The hollow pedestal of a robot arm is open underneath and needs a lid that keeps dust and mist out of the wiring. Measure from the pedestal's upright axis, with x to the rear, and from the table it stands on.

The lid lies in a recess whose ceiling is 7 mm above the table. In plan this is a circle of 86.5 mm radius with a tail 112 mm wide, open at the back; the inner corners where the two meet have a 12 mm radius. The pedestal's rear face is at x = 151, and the lid may pass it by up to 10 mm. The opening to close is a circle of 75 mm radius with a tail 86 mm wide that ends at x = 139. The ceiling has nine M4 threads: five at 80.5 mm radius, at 70, 130, 180, 230 and 290°, and four at x = 90 and 140, y = ±48.5. A rubber gasket takes 0.8 mm. Nothing may touch the table. Yearly need: 1,000.

Only the gasket's pressure loads this lid, so a flat sheet will do. It is laser cut from 2 mm aluminium 5052-H32, then tumbled and painted.

Height decides the thickness. Below the 7 mm ceiling come 0.8 mm of gasket and 2 mm of plate, which leaves 4.2 mm. An M4 button head takes 2.2 mm of that and stays 2 mm clear of the table.

The outline is a circle of 86 mm radius with a tail 108 mm wide. It covers the opening with an 11 mm band for the gasket all round, and 12 mm at the rear face. The plate runs on to x = 158, 7 mm past that face. The nine holes are 4.5 mm, so the casting's drilled pattern needs no fitting. The inner corners where circle and tail meet have a 12 mm radius, and the rear corners 8 mm.

The model, in CadQuery:

```python
"""Bottom plate. Its underside is at z = 0, which lies 4.2 mm above the table."""

import math
import cadquery as cq


def polar(centre, radius, angle):
    return centre[0] + radius * math.cos(math.radians(angle)), centre[1] + radius * math.sin(math.radians(angle))


PLATE = 2
SIDES = (-1, 1)
CLEAR = {2: 2.4, 2.5: 2.9, 3: 3.4, 4: 4.5, 5: 5.5, 10: 12}
BOX_X = 151
FLOOR_R = 86
FLOOR_HALF = 54
FLOOR_LIP = 7

FLOOR_HOLES = [
    *(polar((0, 0), 80.5, a) for a in (70, 130, 180, 230, 290)),
    *((x, s * 48.5) for x in (90, 140) for s in SIDES),
]

rear = (
    cq.Workplane("XY")
    .box(BOX_X + FLOOR_LIP, 2 * FLOOR_HALF, PLATE, centered=(False, True, False))
    .edges("|Z")
    .fillet(8)
)

result = (
    cq.Workplane("XY")
    .circle(FLOOR_R)
    .extrude(PLATE)
    .union(rear)
    .edges("|Z")
    .edges("<X")
    .fillet(12)
    .faces(">Z")
    .workplane(origin=(0, 0, PLATE))
    .pushPoints(FLOOR_HOLES)
    .hole(CLEAR[4])
)
```
